The plastic output axle of a small gearbox is made in two ends, because a gear has to run loose between them. One pin joins the ends and carries that gear.

Positions along the axle, from the gearbox's joint plane, wheel side positive:
- Wheel end: starts at 5.3 mm. Its two flats begin at 10.5 mm, where it is weakest. A screw's tip comes in to 13.5 mm.
- Free end: starts at −1.35 mm and runs outwards; a screw hole reaches in to −12.2 mm.
- Loose gear between them, bore 2.1 mm, turning at up to 1,600 rpm while the axle turns at 200.
- Both ends have 1.97 mm press bores, as deep as the pin needs.

The wheel can bend the axle with 428 N mm at the start of the flats. Drive torque doesn't pass through the pin. Greased, indoors. Required: 16,000 a year.

The bores settle the diameter at 2 mm: 0.03 mm tight in the axle's ends and 0.1 mm free in the gear.

Length is the real choice. A pin that only joined the ends could stop before the flats, leaving plastic alone at the weakest section. This one is 22 mm long and lies from −9 to 13 mm. It passes the start of the flats by 2.5 mm and stops 0.5 mm short of the screw. Each end then grips it over about 7.7 mm.

If the pin took the whole moment it would see 428 / 0.785 mm³ = 545 MPa, too much for soft wire. Boron steel hardened to 38 HRC carries it and gives the gear a hard track.

It is cut and pointed on a header. The 0.2 mm chamfers lead it into the bores. Two light straight knurls are rolled on for grip, and the gear's track stays plain. A plain pin would press only 0.015 mm into the plastic all round, and that grip eases as the plastic creeps; the crests bite 0.045 mm deep. The knurls lie at 0.5 to 4 mm and 14.5 to 18.5 mm from the tip in the free end, clear of the chamfer and of the weak start of the flats. They measure 2.06 mm over the crests, so that the gear's 2.1 mm bore still passes over the second one.

The part in CadQuery (millimetres):

```python
"""Axle pin with two knurls. Joins the axle's two ends, carries the loose gear and stiffens the root of the flats; the wheel's torque doesn't pass through it.

z runs toward the wheel from the pin's tip in the free end, which lies at -9 mm from the gearbox's joint plane.
"""

import cadquery as cq

PIN_D = 2
PIN_CHAMFER = 0.2
AXLE_PIN_LENGTH = 22  # it runs on past the root of the flats and stops short of the screw
KNURLS = [(0.5, 4), (14.5, 18.5)]  # along the pin, one in each end of the axle; the gear's track between them stays plain
KNURL_D = 2.06  # over the crests, so the gear's 2.1 mm bore passes
RIDGES = 16  # round each knurl
RIDGE_D = 0.2  # rounds the crests

pin = (
    cq.Workplane("XY")
    .circle(PIN_D / 2)
    .extrude(AXLE_PIN_LENGTH)
    .edges("%CIRCLE")
    .chamfer(PIN_CHAMFER)
)
for start, end in KNURLS:
    ridges = (
        cq.Workplane("XY")
        .workplane(offset=start)
        .polarArray((KNURL_D - RIDGE_D) / 2, 0, 360, RIDGES)
        .circle(RIDGE_D / 2)
        .extrude(end - start)
    )
    pin = pin.union(ridges)

result = pin
```
